- Tub of the gearbox in a toy robot's left leg; a lid closes it at Z 4.5. X rearward, Y above the floor, Z outward.
- Motor: 15.5 mm across, 12 over its flats, 18.6 long, axis at Z 0. Its face is 9.8 mm from the crown gear's centre, toward the toe and 22 degrees down. Terminals at the far end.
- Crown gear: 14.2 mm, at (-7.25, 29.2), hub end at Z -2.75. Its 1.5 mm pin comes from the lid and ends at Z -5.
- Middle gear's 1.5 mm pin at (-1.65, 21.2), ending at Z 3.5.
- Axle: 2 mm, at (4.8, 12), 300 rpm, up to 4 N here. Tyre: 24 mm, Z -3 to 2.
- Lid: 2 mm dowels at (11.4, 24) and (-26.3, 33.2); screws 2 x 8 at (-13.5, 13.5) and (4.6, 31).
- Leg: 4.2 mm sockets in 6.2 mm tubes, floor at Z -2.9, under those screws; clamps at (-21, 38) and (21.5, 14), from Z 3.4 to 4.5, round 4 mm bosses.
- Leg wall at Z -8.4. On it, the 3.8 mm heads of two hip screws at (-12, 24.1) and (-12, 32.9) reach up to Z -6.6.
- 100,000 a year.

The tyre runs right beside this tub, so walls are only 1.0 to 1.1 mm, and 0.6 mm under the pins. That puts the flange at Z 3.4, 1.4 mm from the tyre, and leaves about 0.5 mm between the tyre and the round housing of the crown gear.

The motor lies in a cradle that follows its flats, so it can't turn; the floor outside is at Z -7.1, clear of the leg's wall. It starts 0.5 mm past the head of the lower hip screw, and the cradle's side passes the nearer socket tube by 0.2 mm. A window at the far end frees the terminals.

Both gear pins are held by the lid. Here they enter blind seats with funnels, deeper than the pins reach, so a long pin never holds the case open. The lid's dowels enter slots that point at the middle pin: tub and lid may shrink differently, and the gear centres stay true.

The axle runs greased in a 2.15 mm hole. At 4 N on 2 x 1.1 mm the pressure is 1.8 MPa, which ABS takes without a bush. The screw bosses run on to Z -2.9 and serve as feet in the leg. It is injection moulded, drawn along Z.

The model, in CadQuery:

```python
"""Left gear case."""

import math
import cadquery as cq

DRAFT = 0.75  # bosses and ribs
SHUT_DRAFT = 3  # windows and notches
PILOT_D = 1.6
PILOT_DEPTH = 7.4
BOSS_D = 4.0
SOCKET_D = 4.2
CASE_LUGS = [(-21, 38), (21.5, 14)]
MODULE = 0.5
SMALL_Z = 9
MIDDLE_Z = 30
OUTPUT_Z = 36
SHIFT = 0.35
TYRE_D = 24
AXLE_D = 2
PIN_D = 1.5
AXLE_AT, TRAIN_ANGLE, MOTOR_ANGLE = (4.8, TYRE_D / 2), 125, 202
MOTOR_D = 15.5
MOTOR_FLATS = 12
MOTOR_L = 18.6
MOTOR_FACE = 9.8
CASE_WALL = 1.1
CASE_Z = 4.5
CASE_TUB = -2.9
RUN = 0.15
MOTOR_REAR = MOTOR_FACE + MOTOR_L + 0.25
CROWN_R = 7.1
CASE_SCREWS, CASE_FOOT, CASE_DOWELS, DOWEL_D = [(-13.5, 13.5), (4.6, 31)], CASE_Z - PILOT_DEPTH, [(11.4, 24), (-26.3, 33.2)], 2
CROWN_SEAT, MIDDLE_SEAT, PIN_FLOOR, PIN_PRESS = -5.8, 3.2, 0.6, 0.02


def toward(at, distance, angle):
    return at[0] + distance * math.cos(math.radians(angle)), at[1] + distance * math.sin(math.radians(angle))


MIDDLE_AT = toward(AXLE_AT, MODULE * (SMALL_Z + OUTPUT_Z) / 2, TRAIN_ANGLE)
CROWN_AT = toward(MIDDLE_AT, MODULE * (SMALL_Z + MIDDLE_Z) / 2, TRAIN_ANGLE)
ALONG_MOTOR = cq.Plane(origin=(*CROWN_AT, 0), xDir=(*toward((0, 0), 1, MOTOR_ANGLE), 0), normal=(0, 0, 1))


def slope(degrees):
    return math.tan(math.radians(degrees))


def pin(at, d, start, end, draft=DRAFT):
    """A round boss or hole along Z, d across at its start, widening by the draft."""
    plane, length = cq.Plane(origin=(*at, start), xDir=(0, -1, 0), normal=(0, 0, end - start)), abs(end - start)
    if draft:
        body = cq.Solid.makeCone(d / 2, d / 2 + length * slope(draft), length)
    else:
        body = cq.Solid.makeCylinder(d / 2, length)
    return body.moved(plane.location)


def pilots(screws, seat, depth=PILOT_DEPTH, d=PILOT_D):
    return [pin(at, d, seat, seat + depth, -0.6) for at in screws]


def lead_in(at, d, mouth, depth):
    return pin(at, d, mouth + depth, mouth, 40)


def tip_radius(teeth, shift):
    return MODULE * (teeth / 2 + shift + (0.85 if teeth < 12 else 1))


def case_flange():
    length = MOTOR_REAR + 0.05 + CASE_WALL
    flange = cq.Workplane("XY", origin=(0, 0, CASE_Z))
    for at, r in ((AXLE_AT, tip_radius(OUTPUT_Z, -SHIFT)), (MIDDLE_AT, tip_radius(MIDDLE_Z, -SHIFT)), (CROWN_AT, CROWN_R + 0.1)):
        flange = flange.moveTo(*at).circle(r + 0.25 + CASE_WALL).extrude(-CASE_WALL)
    flange = flange.union(
        cq.Workplane(ALONG_MOTOR)
        .workplane(offset=CASE_Z)
        .center(length / 2 + 2, 0)
        .rect(length - 4, MOTOR_D + 0.3 + 2 * CASE_WALL)
        .extrude(-CASE_WALL)
        .edges("|Z")
        .fillet(1)
    )
    ears = [(CASE_SCREWS[0], MIDDLE_AT, 5), (CASE_SCREWS[1], MIDDLE_AT, 5), (CASE_DOWELS[0], (4.8, 18), 4.6), (CASE_DOWELS[1], (-23.5, 26), 4.6)]
    ears += [(CASE_LUGS[0], (-17, 31), 6.8), (CASE_LUGS[1], AXLE_AT, 6.8)]
    for at, root, width in ears:
        angle = math.degrees(math.atan2(at[1] - root[1], at[0] - root[0]))
        middle = [(a + b) / 2 for a, b in zip(at, root)]
        flange = flange.moveTo(*middle).slot2D(math.dist(at, root) + width, width, angle).extrude(-CASE_WALL)
    web = [CASE_SCREWS[0], MIDDLE_AT, CASE_SCREWS[1], CROWN_AT, toward(CROWN_AT, 14, MOTOR_ANGLE)]
    return flange.union(cq.Workplane("XY", origin=(0, 0, CASE_Z)).polyline(web).close().extrude(-CASE_WALL))


def along_motor(near, far, half, start, end, draft=DRAFT):
    """A block drawn from start to end along Z, widening by the draft."""
    grow = abs(end - start) * slope(draft)
    return (
        cq.Workplane(ALONG_MOTOR)
        .workplane(offset=start)
        .center((near + far) / 2, 0)
        .rect(far - near, 2 * half)
        .workplane(offset=end - start)
        .rect(far - near + 2 * grow, 2 * (half + grow))
        .loft(ruled=True)
    )


def pin_seat(at, mouth, floor, funnel):
    return [pin(at, PIN_D - PIN_PRESS, mouth, floor, 0), lead_in(at, PIN_D - PIN_PRESS - 0.01, mouth, math.copysign(funnel, floor - mouth))]


def tub_pin_seats():
    """Funnels find the pins' free ends; the seats are blind, with room for the longest pin of a lot."""
    return pin_seat(CROWN_AT, CASE_TUB, CROWN_SEAT, 0.5) + pin_seat(MIDDLE_AT, CASE_Z, MIDDLE_SEAT, 0.2)


def dowel_slots():
    """They point at the middle pin, so that the tub and the lid may shrink differently."""
    slots = cq.Workplane("XY", origin=(0, 0, CASE_Z))
    for x, y in CASE_DOWELS:
        angle = math.degrees(math.atan2(y - MIDDLE_AT[1], x - MIDDLE_AT[0]))
        slots = slots.moveTo(x, y).slot2D(DOWEL_D + 0.6, DOWEL_D + RUN, angle).extrude(-CASE_WALL)
    return slots


def case_tub_pockets():
    rear, half = MOTOR_REAR, MOTOR_D / 2 + 0.08
    return [pin(CROWN_AT, 2 * (CROWN_R + 0.2), CASE_TUB, CASE_Z, 2.2), along_motor(MOTOR_FACE - 0.05, rear, half, -MOTOR_FLATS / 2, CASE_Z),
            along_motor(5, MOTOR_FACE + 1, 2.7, CASE_TUB + 0.1, CASE_Z),  # for the motor's boss and pinion
            along_motor(6.2, MOTOR_FACE - 1.2, half - 0.2, CASE_TUB + 0.1, CASE_Z),  # cores out the corners
            along_motor(rear - 1, rear + 2, 5.8, -2.6, CASE_Z, SHUT_DRAFT)]  # for its terminals


def make_left_case_tub():
    rear, half, floor = MOTOR_REAR, MOTOR_D / 2 + 0.08, -MOTOR_FLATS / 2
    tub = case_flange()
    bodies = [
        pin(CROWN_AT, 2 * (CROWN_R + 0.2 + CASE_WALL) - 0.1, CASE_TUB - CASE_WALL, CASE_Z - 0.5, 1.3),
        along_motor(5, rear + 1, half + 1, floor - CASE_WALL, CASE_Z - 0.5).cut(along_motor(4, MOTOR_FACE - 1.1, half + 2, CASE_TUB - CASE_WALL, -10)),
        *(pin(at, BOSS_D, CASE_FOOT, CASE_Z - 0.5) for at in CASE_SCREWS),
        pin(CROWN_AT, 3.8, CROWN_SEAT - PIN_FLOOR, CASE_TUB),
        pin(MIDDLE_AT, 3.4, MIDDLE_SEAT - PIN_FLOOR, CASE_Z - 0.5),
    ]
    for body in bodies:
        tub = tub.union(body)
    for pocket in case_tub_pockets():
        tub = tub.cut(pocket)
    holes = [(AXLE_AT, AXLE_D + RUN), *((at, SOCKET_D + 0.25) for at in CASE_LUGS)]
    for hole in [pin(at, d, -10, CASE_Z, 0) for at, d in holes] + pilots(CASE_SCREWS, CASE_Z, -8) + tub_pin_seats():
        tub = tub.cut(hole)
    for hole in [dowel_slots(), *(lead_in(at, SOCKET_D + 0.24, CASE_Z, -0.3) for at in CASE_LUGS)]:
        tub = tub.cut(hole)
    return tub


result = make_left_case_tub()
```
